A drone lowers parcels on a line. This cap travels down over the parcel, returns empty and must find its way into the housing unaided.

Origin at the top centre, where it meets its seat; z up.
- Seat: a bowl of 275 mm spherical radius, with twelve pockets 5.2 mm deep on a 60 mm radius, parted by 3 mm spokes. They stop the hood turning.
- Housing: guides at 128.5 mm radius, mouth at z = −168 mm, which is 138 mm above the ground when the drone stands. The hood must pass out sideways under it.
- Parcel: six-sided, 240 mm across corners, top at z = −68 mm. It presses on three foam pads, 30 mm across and 7 mm thick when squeezed.
- Coupler: an 8 mm stem rises from a shoulder at z = −16 mm, with six 2 mm high dogs within 26 mm diameter. The hood must stop it turning when stowed.
- The 1 mm line runs through the centre, as does a 12 × 3 mm ring magnet at the top.
- Up to 47 N pushes up at the centre.
- Light; 24 a year.

The hood has to slip off a delivered parcel and steer itself home, so its shape is mostly lead-in. The skirt is 250 mm outside with a 1 mm wall, which leaves 4 mm round the box's corners. Its mouth flares to 252.4 mm, still 2.3 mm inside the guides. Between skirt and domed crown lies a 50 degree cone with rounded corners, so the hood centres itself as it is drawn up.

The dome matches the bowl's 275 mm radius. Three pointed dogs on it, 4.5 mm high, drop into whichever pockets are nearest. Their points are round, of 0.5 mm radius, and the seat's designer is asked to bevel the spokes' undersides at 45 degrees from both sides, 1.5 mm deep, which leaves a ridge level with the bowl. With 1 mm flats on the points and flat spokes, about one return in eight (4 mm of each 31.4 mm round the circle) would leave the dogs standing on the spokes and the hood 4.5 mm short of its seat. Round points alone would still stand on flat spokes in one return in ten (3 mm of 31.4 mm), so the seat mustn't be made without the ridges. On a ridge the points can only balance: friction of 0.3 holds them within 0.15 mm of its edge, about one return in a hundred, and the rotors' shaking works against that. Once seated, the dogs' straight sides overlap those of the spokes by 0.5 mm, and the coupler's upward push keeps them there.

Inside, a 26 mm boss takes the coupler's upward push straight to the crown. It carries six dogs that mesh with the coupler's, and a chamfered 8.5 mm bore for the stem. Three posts of crossed 1 mm webs end at z = −61 mm, where the foam pads sit.

Sintered PA12 gives this thin shell and its inner ribs in one light piece without a mould.

CAD program (CadQuery, mm):

```python
"""Hood. Rides on the line over the parcel; z = 0 at its crown. Stowed, it holds the coupler still, so that a parcel is pushed up and twisted on."""

import math
import cadquery as cq

GLUE_ROOM = 0.3  # on the diameter of a sintered seat
LEAD_IN = 0.5  # usual chamfer at a bore's mouth; the stem's bore is given 1.5 instead
DOME_R = 275
CROWN_Z = 306  # above the ground, as are HOOD_Z, HOOD_SHOULDER, PARCEL_Z, PARCEL_TOP and LUG_Z; the solid itself is drawn from the crown
HOOD_D, HOOD_WALL, HOOD_Z = 250, 1, 178  # 128 tall, so that it can be drawn out under the housing's mouth, 138 above the ground
HOOD_SHOULDER, HOOD_CROWN, HOOD_ROUND, HOOD_FLARE = 244, 84, 12, (1.2, 8)  # a cone between skirt and crown leads it into the housing
DOG_R = 60
DOG_D = 5
DOG_H = 4.5
DOG_POINT = 0.5  # radius of the dogs' round points, which slip off the ridges under the seat's spokes
DOG_POCKETS = 12
DOG_TOP = math.sqrt(DOME_R ** 2 - DOG_R ** 2) - DOME_R + DOG_H  # from the crown
CLUTCH_D, CLUTCH_DOGS, CLUTCH_DOG = 26, 6, (4.5, 2.5, 2)  # key the drawn-up coupler to the hood
MAGNET = (12, 6, 3)
PARCEL_Z = 143
PARCEL_H = 95
PARCEL_TOP = PARCEL_Z + PARCEL_H
PAD_R = 80
PAD_D = 30
PAD_H = 7
HOOK_H = 6
BARREL_H = 16
HEAD_H = 18
STEM_D = 8
STEM_H = 14
COUPLER_SINK = 12
LUG_Z = PARCEL_TOP + COUPLER_SINK + HOOK_H


def polar(radius, angle):
    """The point at a radius and angle."""
    return radius * math.cos(math.radians(angle)), radius * math.sin(math.radians(angle))


def both_halves(half):
    """An outline from its right half."""
    return [*half, *((-x, y) for x, y in reversed(half) if x)]


def boss(at, d, length):
    """A round feature that starts at a point."""
    return cq.Workplane("XY", origin=at).circle(d / 2).extrude(length)


def lead_in(at, d, size=LEAD_IN):
    """A chamfer at a bore's mouth."""
    return cq.Workplane(obj=cq.Solid.makeCone(d / 2 + size, d / 2, size, cq.Vector(*at)))


def hood_body(inset=0):
    """Crown, cone and flared skirt, set in by a wall; z = 0 at the crown."""
    mouth, skirt, (flare, rise) = HOOD_Z - CROWN_Z, HOOD_D / 2, HOOD_FLARE
    crown = HOOD_CROWN, math.sqrt(DOME_R ** 2 - HOOD_CROWN ** 2) - DOME_R
    half = [crown, (skirt, HOOD_SHOULDER - CROWN_Z), (skirt, mouth + rise), (skirt + 2 * flare, mouth - rise)]
    outline = cq.Workplane("XY").polyline(both_halves(half)).threePointArc((0, 0), crown).wire().val()
    outline = outline.fillet2D(HOOD_ROUND, [v for v in outline.Vertices() if v.Y > mouth + 2 * rise])
    if inset:
        outline = outline.offset2D(-inset, "intersection")[0]
    section = (
        cq.Sketch()
        .face(outline)
        .push([(HOOD_D / 2, 0)])
        .rect(HOOD_D, -2 * mouth, mode="i")
        .reset()
    )
    return cq.Workplane("XZ").placeSketch(section).revolve(360, (0, 0, 0), (0, 1, 0))


def clutch_dogs(z, start=0):
    length, width, height = CLUTCH_DOG
    return (
        cq.Workplane("XY", origin=(0, 0, z))
        .polarArray((CLUTCH_D - length) / 2 - 0.25, start, 360, CLUTCH_DOGS)
        .rect(length, width)
        .extrude(height)
    )


head, posts = LUG_Z + BARREL_H + HEAD_H - CROWN_Z, PARCEL_TOP + PAD_H - CROWN_Z
skin, middle, room = (hood_body(k * HOOD_WALL / 2) for k in range(3))

inside = boss((0, 0, head + CLUTCH_DOG[2]), CLUTCH_D, -head)
inside = inside.union(clutch_dogs(head, 180 / CLUTCH_DOGS))
for angle in (90, 210, 330):
    inside = inside.union(boss((*polar(PAD_R, angle), posts), PAD_D, 1.5))
    for turn in (0, 90):
        rib = (
            cq.Workplane("XY")
            .box(PAD_D - 6, HOOD_WALL, -posts)
            .rotate((0, 0, 0), (0, 0, 1), angle + turn)
            .translate((*polar(PAD_R, angle), posts / 2))
        )
        inside = inside.union(rib)
inside = inside.intersect(middle)

dog = (
    cq.Workplane("XZ")
    .moveTo(0, DOG_POINT)
    .threePointArc(polar(DOG_POINT, 45), (DOG_POINT, 0))
    .lineTo(DOG_D / 2, DOG_POINT - DOG_D / 2)
    .lineTo(DOG_D / 2, DOG_POINT - DOG_D / 2 - DOG_H)
    .lineTo(0, DOG_POINT - DOG_D / 2 - DOG_H)
    .close()
    .revolve(360, (0, 0, 0), (0, 1, 0))
)

hood = skin
for k in range(3):
    hood = hood.union(dog.translate((*polar(DOG_R, 180 / DOG_POCKETS + 120 * k), DOG_TOP - DOG_POINT)))
hood = (
    hood.cut(room)
    .union(inside)
    .cut(boss((0, 0, 0), MAGNET[0] + GLUE_ROOM, -(MAGNET[2] + 0.5)))
    .cut(boss((0, 0, head), STEM_D + 0.5, STEM_H - 3))
    .cut(lead_in((0, 0, head + CLUTCH_DOG[2]), STEM_D + 0.5, 1.5))
    .cut(boss((0, 0, 0), 4, head))
)

result = hood
```
